Under a motion platform's deck, each leg ends in a universal joint whose flange needs a sloping seat that stays in the deck for good. The yearly need is 144.

Datum: the joint's axis on the seat's back; "up" means up the 45° slope.
- Joint flange: 70 mm square, four M8 screws on a 54 mm square, spigot 36 mm in diameter and 2 mm high.
- The deck's corner plate crosses the slope 35.6 mm up.
- To one side stands an upright 5 mm plate, its faces 41 and 46 mm from the axis. It can carry a tab.
- To the other side a mirrored seat meets this one, along a line 89.8 mm from the axis at axis height and 1.22 mm further out for each millimetre up.
- The leg's force is up to 5.4 kN, as much as 40° off the axis.
- At assembly the deck is lowered straight down onto joints that already stand in place.

Everything here lies in one plane, so the seat is a flat laser-cut plate of 5 mm S235, tumbled and welded in. It measures 125 x 73.6 mm: up to the corner plate, 38 mm down, and 46 and 79 mm to the sides.

The lower outer corner is cut along the line where the mirrored seat meets it, with 0.2 mm of play for the weld. A notch 24.2 mm high in the opposite edge takes a tab of the upright plate. The seat is thus held on three sides. On the upper edge alone, 5.4 kN would bend it past yield: 5400 x 35.6 / (125 x 5² / 6) = 369 MPa.

Four 9 mm holes take the M8 screws. The pilot can't be a plain round hole: the deck comes down at 45° to the spigot's axis, so a 2 mm spigot also travels 2 mm along the slope as it enters. The 36.4 mm hole is therefore drawn out 2 mm downhill.

The model, in build123d:

```python
"""Joint seat."""

import math
from build123d import *

THICK = 5
PLAY = 0.2  # of a tab in its slot
CLEAR = {3: 3.4, 4: 4.5, 5: 5.5, 6: 6.6, 8: 9, 10: 11, 12: 13.5}
SIDES = (1, -1)
DECK_RADIUS = 250
DECK_SPREAD = 171
DECK_TOP, UPPER_Z = 537, 470
SEAT_SLOPE = 45  # the joint's axis lies along the middle of the leg's swing
UPPER_Y = -math.sqrt(DECK_RADIUS**2 - DECK_SPREAD**2)
SEAT_NORMAL = Vector(0, 1, 0).rotate(Axis.X, SEAT_SLOPE)
YOKE_HEIGHT = 40
YOKE_BOLTS = 54
SPIGOT = 36
SPIGOT_HEIGHT = 2
DECK_UNDER = DECK_TOP - THICK
CORNER_UNDER = DECK_UNDER - THICK
SEAT_BACK = Plane(Vector(DECK_SPREAD, UPPER_Y, UPPER_Z) + SEAT_NORMAL * (YOKE_HEIGHT + THICK), (1, 0, 0), -SEAT_NORMAL)
SEAT_UP = (CORNER_UNDER - SEAT_BACK.origin.Z) / math.cos(math.radians(SEAT_SLOPE))
SEAT_DOWN, SEAT_END, SEAT_TAB = 38, 250, 24
GUSSET_X = 125
CUT = Mode.SUBTRACT


def on_edge(plane, along, out):
    """The (y, z) of a point of a slanted plate."""
    return tuple(plane.from_local_coords((0, along, out)))[1:]


def holes(points, d):
    with Locations(*points):
        Circle(d / 2, mode=CUT)


def slots(points, width, height, angle=0):
    with Locations(*points):
        Rectangle(width + PLAY, height + PLAY, rotation=angle, mode=CUT)


def square(pitch, x=0, y=0):
    return [(x + i * pitch / 2, y + j * pitch / 2) for i in SIDES for j in SIDES]


def yoke_seat(place, hole, play=2 * PLAY):
    """The pilot hole and four screw holes of a yoke's flange."""
    with Locations(place):
        Circle((SPIGOT + play) / 2, mode=CUT)
        holes(square(YOKE_BOLTS), hole)


def hip(v):
    """Where a joint seat meets its neighbour, at v up its slope."""
    return -on_edge(SEAT_BACK, v, 0)[0] * math.tan(math.radians(60)) - DECK_SPREAD - PLAY


inner, outer = GUSSET_X - DECK_SPREAD, SEAT_END - DECK_SPREAD
knee = (outer - hip(0)) / (hip(1) - hip(0))
with BuildPart() as part:
    with BuildSketch():
        Polygon((inner, -SEAT_DOWN), (hip(-SEAT_DOWN), -SEAT_DOWN), (outer, knee), (outer, SEAT_UP), (inner, SEAT_UP), align=None)
        slots([(inner, 0)], 2 * THICK, SEAT_TAB)
        yoke_seat(Location(), CLEAR[8])
        with Locations((0, -SPIGOT_HEIGHT / 2)):  # the pilot is drawn out downhill, so that the spigot slides home as the deck is lowered
            SlotCenterToCenter(SPIGOT_HEIGHT, SPIGOT + 2 * PLAY, rotation=90, mode=CUT)
    extrude(amount=THICK)

result = part.part
```
